An emergency-stop switch sits in a round seat in the sloping back of a robot's head. This part fills the seat round the switch and gives it a clean edge. Measure from the seat's floor.

- The seat is 55.2 mm in diameter at its floor and flares by 2 degrees a side. As the head slopes, it is about 3 mm deep at the top and 12 mm at the bottom.
- The switch's 22 mm barrel passes through the floor, and its nut clamps this part to the shell. A key 2.8 mm wide on the barrel, which reaches 4.5 mm below the collar, must stop the switch from turning, in the shell's standard 22.3 mm hole with a 24.1 mm notch.
- The switch's collar is 40 mm in diameter and 11 mm high. Pressed and latched, the 26 mm knob stands 10 mm clear of it.
- Fingers must get round the knob to twist it free.
- People slap the button hard.
- 3,000 a year.

Polycarbonate suits a part that is clamped tight and struck, because it is tough, and the shape moulds easily. The bezel is a round dish. Its 2 mm floor lies under the switch's collar and is clamped flat on the seat, so a slap goes straight through it into the shell.

The outside is 54.4 mm at the floor and flares by 2 degrees, like the seat. That keeps an even 0.4 mm gap and serves as the mould's draft. The rim is 13 mm high. The seat is up to 12 mm deep, so the rim stands out from the sloping head all round, and its edge is rounded to 1 mm.

Inside, the dish is 48.4 mm wide at the floor and opens outward, which leaves 4.2 mm round the collar. That gap is too narrow for fingers, so the rim ends level with the collar's top, at 2 + 11 = 13 mm, and the latched knob stands 10 mm clear of both. The hole is 22.3 mm with a 3.2 mm notch for the switch's key. The bezel is round and could turn in its seat, so the shell's notch holds the switch: the key passes through the 2 mm floor and reaches 2.5 mm into the shell.

The part in CadQuery (millimetres):

```python
"""Stop bezel."""

import math
import cadquery as cq

STOP_BEZEL_D = 55
STOP_HOLE = 22.3
STOP_KEY = (3.2, 24.1)  # its notch: width, and size across the hole


def key_notch():
    """Lets the switch's key through to the notch in the shell."""
    y0, y1 = STOP_HOLE / 2 - 1.5, STOP_KEY[1] - STOP_HOLE / 2
    return cq.Workplane("XY").box(STOP_KEY[0], y1 - y0, 16).translate((0, (y0 + y1) / 2, 0))


BEZEL_T, BEZEL_H = 2, 13

outer_r = (STOP_BEZEL_D - 0.6) / 2
inner_r = (STOP_BEZEL_D - 6.6) / 2

result = (
    cq.Workplane("XZ")
    .polyline([
        (STOP_HOLE / 2, 0),
        (outer_r, 0),
        (outer_r + BEZEL_H * math.tan(math.radians(2)), BEZEL_H),
        (inner_r + (BEZEL_H - BEZEL_T) * math.tan(math.radians(4)), BEZEL_H),
        (inner_r, BEZEL_T),
        (STOP_HOLE / 2, BEZEL_T),
    ])
    .close()
    .revolve(360, (0, 0), (0, 1))
    .edges(">Z")
    .fillet(1)
    .cut(key_notch())
)
```
